A work light sits slightly sunk into the wall of a machine's hood, and we need the piece behind it that closes the wall and carries the light. The wall is 2 mm aluminium sheet, welded and painted with the rest of the hood.

Take the middle of the light as datum, seen from outside. The window in the wall reaches 212 mm to each side, 16 mm down and 30 mm up. The light's two feet stand inside the window on your piece, each held by an M5 screw and nut at 201 mm left and right, on the datum's height. The lead passes through an M12 cable gland 150 mm to the right, at the same height.

The light weighs about 0.35 kg and will be brushed against. Outside there is rain and cement splash. We need 200 a year.

This is a flat cover with three holes, so it is laser cut from the same 2 mm 5052 sheet as the wall. Like metals weld cleanly, and the piece is powder coated with the finished hood.

It lies behind the wall and laps the window by 10 mm all round. That gives 444 × 66 mm, with room for a weld along the edge. Lying behind the sheet, it sets the light's feet back by the wall's 2 mm without any fold. The corners are rounded to 4 mm.

Two 5.5 mm holes take the M5 screws and leave some play for the light's feet. The gland gets 12.3 mm. All three lie on one line, 26 mm above the lower edge and 40 mm below the upper one, because the window itself is not centred on the light.

The part in CadQuery (millimetres):

```python
"""Light panel. The origin lies behind the middle of the light bar."""

import cadquery as cq

SIDES = (-1, 1)
SKIN = 2
LIGHT_Z = 392
LIGHT_SCREW_X = 201
LIGHT_LEAD_X = 150
RECESS_X, RECESS_ZS, RECESS_LAP = 212, (376, 422), 10  # the light bar stands in a window of its wall, on a panel behind it

x, (low, high) = RECESS_X + RECESS_LAP, (z - LIGHT_Z for z in RECESS_ZS)

result = (
    cq.Workplane("XY")
    .center(0, (low + high) / 2)
    .rect(2 * x, high - low + 2 * RECESS_LAP)
    .extrude(SKIN)
    .edges("|Z")
    .fillet(4)
    .cut(
        cq.Workplane("XY")
        .pushPoints([(s * LIGHT_SCREW_X, 0) for s in SIDES])
        .circle(5.5 / 2)
        .extrude(SKIN)
    )
    .cut(cq.Workplane("XY").center(LIGHT_LEAD_X, 0).circle(12.3 / 2).extrude(SKIN))
)
```
